Children lay out coding chips in a tray, read them there with a pen, and pick them up again.

- There are eight places for round chips, 40 mm across and 4.5 mm thick.
- A child of four lifts a chip out with one finger and a thumb, without turning the tray over.
- The pen has a flat reading head. When its handle rests on the table, the head's underside is 7.0 mm above the table. The head's flat is 47 mm across. The handle thickens away from it: 71 mm from the head's middle, the handle's underside is 5.8 mm lower than the head's. It should lie level on the tray, close over a chip.
- The tray lies loose on a table and in the parcel, and carries only chips and pen.
- It fits a space of 220 x 120 mm in the box.
- It has no sharp corners or edges.
- It is a low-cost piece; 20,000 a year.

The pen sets the height: a 7 mm rim lets the head lie level, as long as the handle points out over the nearer long side. Laid across the other row, the handle meets the far rim about 71 mm from the head's middle, where it is 5.8 mm too low, and the head tips by 5.8 / (71 + 24), or about 3.5 degrees. So each row is read from its own side, or the tray is turned round. The recesses stand in two rows of four at 46 mm pitch, in a tray of 192 x 100 mm. Each has 0.4 mm of play round its chip.

Lifting is the real problem, as a flat chip in a close recess gives no grip. So each recess has a raised middle, 24 mm across and 0.9 mm above the floor near its wall. A finger that presses one edge down tips the chip on it, and the far edge rises by 0.9 x 32 / 8 = 3.6 mm, about 3 mm above the rim. Four notches, each between two neighbouring recesses, make room for the finger. At rest a chip's top is 0.4 mm below the rim, clear of the pen.

The tray is a thin shell, open below, with a 1.5 mm top. Impact polystyrene is cheap and stiff enough here. Corners have a 16 mm radius.

The model, in CadQuery:

```python
"""Chip tray. Each recess has a raised middle: a finger on a chip's edge tips the far edge 3 mm above the rim."""

from math import radians, tan
import cadquery as cq

WALL = 1.5
ROOT = WALL / 2
LEAD_IN = 0.5
CHIP_D = 40.0
RECESS_FLOOR, ROCKER_D, ROCKER_TOP = 1.2, 24.0, 2.1
RECESS_PITCH, RECESS_PLAY, FINGER_W, FINGER_DEPTH = 46.0, 0.4, 10.0, 3.0
CHIP_TRAY_L, CHIP_TRAY_W, CHIP_TRAY_H, CHIP_TRAY_CORNER = 192.0, 100.0, 7.0, 16.0
RECESSES = [((column - 1.5) * RECESS_PITCH, (row - 0.5) * RECESS_PITCH) for row in range(2) for column in range(4)]
PEN_DRAFT = 3


def lean(height, draft):
    return abs(height) * tan(radians(draft))


def rectangle(length, width, radius):
    return cq.Sketch().rect(length, width).vertices().fillet(radius)


def turning(profile):
    """A profile of (radius, z), revolved about z."""
    return cq.Workplane("XZ").polyline(profile).close().revolve(360, (0, 0, 0), (0, 1, 0))


def at_recesses(solid):
    shape = solid.val()
    return cq.Workplane("XY").pushPoints(RECESSES).eachpoint(lambda loc: shape.moved(loc))


def finger_pads(length, width, z, root):
    """Rectangular bosses or pockets that narrow downward from z."""
    return (
        cq.Workplane("back", origin=(0, 0, z))
        .pushPoints(notches)
        .rect(length, width)
        .extrude(FINGER_DEPTH, taper=2)
        .faces("<Z")
        .edges()
        .fillet(root)
    )


r, rocker, ceiling = CHIP_D / 2 + RECESS_PLAY, ROCKER_D / 2, CHIP_TRAY_H - WALL
mouth = r + lean(CHIP_TRAY_H - RECESS_FLOOR, 2)
notches = [(x * RECESS_PITCH, y * RECESS_PITCH / 2) for x in (-1, 1) for y in (-1, 1)]

tray = (
    cq.Workplane("XY")
    .placeSketch(rectangle(CHIP_TRAY_L, CHIP_TRAY_W, CHIP_TRAY_CORNER))
    .extrude(CHIP_TRAY_H, taper=PEN_DRAFT)
    .faces(">Z")
    .edges()
    .fillet(WALL + LEAD_IN)
)
cavity = (
    cq.Workplane("XY")
    .placeSketch(rectangle(CHIP_TRAY_L - 2 * WALL, CHIP_TRAY_W - 2 * WALL, CHIP_TRAY_CORNER - WALL))
    .extrude(ceiling, taper=PEN_DRAFT)
    .faces(">Z")
    .edges()
    .fillet(ROOT)
)
cup = (
    turning([(0, 0), (r + WALL, 0), (r + WALL + lean(ceiling, 2), ceiling), (0, ceiling)])
    .faces("<Z")
    .edges()
    .fillet(ROOT + RECESS_FLOOR)
)
tray = tray.cut(cavity).union(at_recesses(cup))

# Rounds the circles in which the cups stand on the ceiling
tray = (
    tray.edges("%CIRCLE")
    .filter(lambda e: e.radius() > r and abs(e.Center().z - ceiling) < 0.01)
    .fillet(ROOT)
)
tray = tray.union(finger_pads(FINGER_W, FINGER_W + 2 * WALL, ceiling, ROOT + WALL))

recess = (
    turning([
        (0, ROCKER_TOP),
        (rocker, ROCKER_TOP),
        (r - 2, RECESS_FLOOR),
        (r, RECESS_FLOOR),
        (mouth, CHIP_TRAY_H - LEAD_IN),
        (mouth + LEAD_IN, CHIP_TRAY_H),
        (0, CHIP_TRAY_H),
    ])
    .edges(cq.selectors.RadiusNthSelector(2))  # the outer edge of the recess floor
    .fillet(ROOT)
)
hollow = turning([(0, 0), (r - 2, 0), (rocker, ROCKER_TOP - RECESS_FLOOR), (0, ROCKER_TOP - RECESS_FLOOR)])

result = (
    tray.cut(at_recesses(recess))
    .cut(at_recesses(hollow))
    .cut(finger_pads(FINGER_W, FINGER_W, CHIP_TRAY_H, ROOT))
)
```
